- Covers the open front of an optical plug, with its gold contacts, from packing until the technician plugs it in.
- The plug is 18.35 wide and 8.5 high, with 0.4 rounded edges and a chamfered tip. Only the top 3 mm of its sides runs right to the tip; below that, the first 7 mm is open round the contacts. Moving latch parts lie more than 30 mm from the tip and must stay free.
- It must stay on when the cable is shaken in its bag, and come off in one straight pull with two fingers, perhaps gloved.
- It mustn't scratch nickel plating or press on the contacts, which start 1.7 mm inside the tip.
- Dry indoor storage and transport.
- 50,000 a year, thrown away or kept in a drawer, so it should cost next to nothing.

One piece of TPE does the whole job: it grips by its own spring and is softer than the plating. The cap is 23 mm long with a 1.6 mm end wall, so it covers 21.4 mm of plug and stops well short of the latch.

If the whole hollow were tight, small errors in the moulding would decide the grip. So I leave the mouth 0.6 mm larger than the plug each way and let two slim ribs, one on each side, do the holding. They lie 2.1 mm above mid-height, where the plug's sides reach the tip. They bite 0.25 mm at the tip and fade to 0.05 near the mouth, so the cap starts easily and tightens as it goes home.

Three grooves across the top and three across the bottom, 0.6 deep, give fingers a hold against the pull. The closed end is chamfered top and bottom. The mould parts along the sides, and a drafted side core forms the hollow and its ribs.

The part in FreeCAD (millimetres):

```python
"""QSFP dust cap."""

import math

import FreeCAD as App
import Part
from FreeCAD import Vector

DRAFT = 0.5
CAP_END, CAP_GRIP = 1.6, 0.25  # end wall, and the bite of the cap's ribs
Q_W = 18.35
Q_H = 8.5
Q_ABOVE = 2.0
Q_CAP_WALL, Q_CAP_L = Q_ABOVE, 23.0


def row(count, pitch):
    return [(n - (count - 1) / 2) * pitch for n in range(count)]


def block(width, y, z, normal, depth, r, taper):
    """A drafted block or pocket, full size on the plane, with its corners rounded."""
    a, b = width / 2, (y[1] - y[0]) / 2
    inset = depth * math.tan(math.radians(taper))
    solid = Part.makeWedge(
        -a, 0, -b, -b + inset, -a + inset,
        a, depth, b, b - inset, a - inset,
    )
    solid.Placement = App.Placement(
        Vector(0, sum(y) / 2, z), App.Rotation(Vector(0, 1, 0), normal)
    )
    corners = [e for e in solid.Edges if abs(e.tangentAt(e.FirstParameter).z) > 0.5]
    return solid.makeFillet(r, corners)


width = Q_W
height = Q_H
wall = Q_CAP_WALL
length = Q_CAP_L
grooves = 3
pitch = 4.8

y, top = (-CAP_END, length - CAP_END), height / 2 + wall
up, down = Vector(0, 0, 1), Vector(0, 0, -1)

# upper half of the outside
cover = block(width + 2 * wall + 0.5, y, 0, up, top, r=1, taper=4)
corner = Part.makePolygon([
    Vector(-width, y[0], top - 1.4),
    Vector(-width, y[0], top),
    Vector(-width, y[0] + 1.4, top),
    Vector(-width, y[0], top - 1.4),
])
cover = cover.cut(Part.Face(corner).extrude(Vector(2 * width, 0, 0)))
for middle in row(grooves, pitch):
    middle += length / 2 - 0.8
    cover = cover.cut(
        block(width + 0.6, (middle - 0.9, middle + 0.9), top, down, 0.6, r=0.5, taper=15)
    )

cover = cover.fuse(cover.mirror(Vector(0, 0, 0), up)).removeSplitter()

# cavity, open at the far end
a, b = (width + 0.6) / 2, (height + 0.6) / 2
inset = y[1] * math.tan(math.radians(DRAFT))
cover = cover.cut(
    Part.makeWedge(
        -a + inset, 0, -b + inset, -b, -a,
        a - inset, y[1], b - inset, b, a,
    )
)

for x in (-width / 2 - 0.5, width / 2 + 0.5):  # friction ribs
    rib = Part.makeCone(
        0.5 + CAP_GRIP, 0.55, y[1] - 1, Vector(x, 0, height / 4), Vector(0, 1, 0)
    )
    cover = cover.fuse(rib)

result = cover.removeSplitter()
Part.show(result)
```
